When a hand brace's chuck is unscrewed, something has to spread its two jaws. That is this spring, and it should also tie the jaws together so that the three lift out as one.

Measure from a jaw's heel, forward, and from its gripping face, outward. Each jaw has a channel 1.4 mm wide and 4.4 mm deep from the heel to 32 mm. From 32 to 35 mm it is open right through the jaw, and a ledge 6.2 mm from the face runs on to 39 mm. The gripping faces move from 0 to 6.2 mm off the axis, staying parallel. Behind the heels the spindle has a well 10 mm across that reaches 13.5 mm back with the jaws nearly shut. Bits enter between the jaws. A newton or so wide open is enough. Expect grit and a little oil. 5,000 a year.

A coil between the jaws would stand in the bit's way, so I use a hairpin of 1 mm spring wire with its loop behind the heels and its legs in the channels.

The loop has a 3.8 mm radius. It measures 8.6 mm over the wire, inside the 10 mm well, and reaches 12.3 mm behind the heels. Each leg first runs inward by 3° to a hip 12 mm from the loop's centre, then flares out to a knee 40 mm from it. So the leg presses at the far end of the channel and stays clear of the heel and the well's rim; a straight leg could bow out and bear there instead.

At the knee the wire turns out through the jaw on 1.5 mm radii and ends in a 3 mm toe over the ledge, which ties the jaws on. The wire is formed wider than it sits. I expect about 3 N shut and 0.8 N wide open, to be tested.

The model, in FreeCAD:

```python
"""Jaw spring, drawn as it sits with the jaws' gripping faces 0.55 mm (JAW_SET) off the axis.

The origin is the loop's centre, on the axis and 8 mm behind the jaws' heels; forward is -X."""

import math

import FreeCAD as App
import Part
from FreeCAD import Vector

JAW_SET = 0.55
WIRE_D, LOOP_R, LEG_L, HOOK_R, TOE_L = 1, 3.8, 40, 1.5, 3
HIP_L, HIP_R, LEG_TUCK = 12, 20, 3  # each leg runs in to a hip and flares from there
CHANNEL_H = 4.4
TUCK = math.radians(LEG_TUCK)
LOOP_END = Vector(-LOOP_R * math.sin(TUCK), LOOP_R * math.cos(TUCK), 0)
TUCK_DIR = Vector(-math.cos(TUCK), -math.sin(TUCK), 0)
HIP, KNEE = LOOP_END + TUCK_DIR * HIP_L, Vector(-LEG_L, JAW_SET + CHANNEL_H - WIRE_D / 2, 0)
FLARE_DIR = (KNEE - HIP).normalize()


def jaw_spring_path():
    """A hairpin with a hook at each tip: jaws and spring lift out of the spindle as one. Its legs flare, so that
    they bear on the jaws with their knees, and stay clear of the heels and of the spindle's well."""
    half_bend = TUCK_DIR.getAngle(FLARE_DIR) / 2
    hip_cut = HIP_R * math.tan(half_bend)
    hip_mid = HIP + (FLARE_DIR - TUCK_DIR).normalize() * (HIP_R / math.cos(half_bend) - HIP_R)
    out_dir = Vector(FLARE_DIR.y, -FLARE_DIR.x, 0)
    hook_step = (FLARE_DIR + out_dir) * HOOK_R
    hook_mid = (FLARE_DIR - out_dir) * (HOOK_R / math.sqrt(2))  # from a bend's centre to its middle
    ankle = KNEE + hook_step
    toe = ankle + hook_step
    upper = [
        LOOP_END,
        HIP - TUCK_DIR * hip_cut,
        hip_mid,
        HIP + FLARE_DIR * hip_cut,
        KNEE,
        KNEE + out_dir * HOOK_R + hook_mid,
        ankle,
        ankle + FLARE_DIR * HOOK_R - hook_mid,
        toe,
        toe + FLARE_DIR * TOE_L,
    ]
    lower = [Vector(p.x, -p.y, 0) for p in upper]
    curves = [
        Part.LineSegment(lower[9], lower[8]),
        Part.Arc(lower[8], lower[7], lower[6]),
        Part.Arc(lower[6], lower[5], lower[4]),
        Part.LineSegment(lower[4], lower[3]),
        Part.Arc(lower[3], lower[2], lower[1]),
        Part.LineSegment(lower[1], lower[0]),
        Part.Arc(lower[0], Vector(LOOP_R, 0, 0), upper[0]),
        Part.LineSegment(upper[0], upper[1]),
        Part.Arc(upper[1], upper[2], upper[3]),
        Part.LineSegment(upper[3], upper[4]),
        Part.Arc(upper[4], upper[5], upper[6]),
        Part.Arc(upper[6], upper[7], upper[8]),
        Part.LineSegment(upper[8], upper[9]),
    ]
    return Part.Wire([curve.toShape() for curve in curves]), lower[9]


path, tip = jaw_spring_path()
section = Part.Circle(tip, Vector(-FLARE_DIR.x, FLARE_DIR.y, 0), WIRE_D / 2)
section.XAxis = Vector(0, 0, 1)
spring = path.makePipeShell([Part.Wire([section.toShape()])], True, False)

result = spring
Part.show(result)
```
